- Limits how far the charging shaft of a circuit breaker can shift toward its left bearing.
- The shaft is 11.94 mm in diameter. A retaining ring of 18.5 mm outside diameter sits on it.
- The left bearing bush is fixed. Its inner end is a flat ring, 12 mm inside and 18 mm outside, 8.2 mm from the retaining ring's face.
- Further right, the shaft carries a ratchet that turns 1.4 mm beside the head of a roller's stud. The levers on the shaft have some side play of their own, so the shaft itself may shift about 0.2 mm.
- The part may turn with the shaft or stand still. End thrust is slight; the shaft makes about one turn per operation, for 8,000 operations.
- Dry indoor switch room; 20,000 a year.

Only the length of this part has to be accurate. I part it from precision steel tube, 15 outside and 12.6 inside, and zinc plate it; neither diameter needs machining.

At 8.0 long it fills the 8.2 between retaining ring and bush but for 0.2. That is all the shaft can shift to the left, against the 1.4 between ratchet and stud head.

The bore leaves 0.33 all round the 11.94 shaft, so the sleeve slips on by hand and never acts as a bearing. The outside stays within both the 18.5 retaining ring and the 18 mm end of the bush. Its end face is about 52 mm², ample for a slight thrust at slow turning. Both ends are the same, and it can't be fitted the wrong way round.

CAD program (CadQuery, mm):

```python
"""Stop sleeve. Between the main shaft's clip and the left bush: it keeps the holding ratchet clear of the cam roller"""

import cadquery as cq

PLAY = 0.2  # side play between levers
OUTSIDE = 48.5
BUSH_LONG = 4.7
SLEEVE = (15, 12.6)  # outside, inside
CAM_X, CAM_T = 28.5, 6
SHAFT_CLIP_X = CAM_X + CAM_T + 1.1

long = OUTSIDE - BUSH_LONG - SHAFT_CLIP_X - PLAY

outside, inside = SLEEVE
result = cq.Workplane("XY").circle(outside / 2).circle(inside / 2).extrude(long)
```
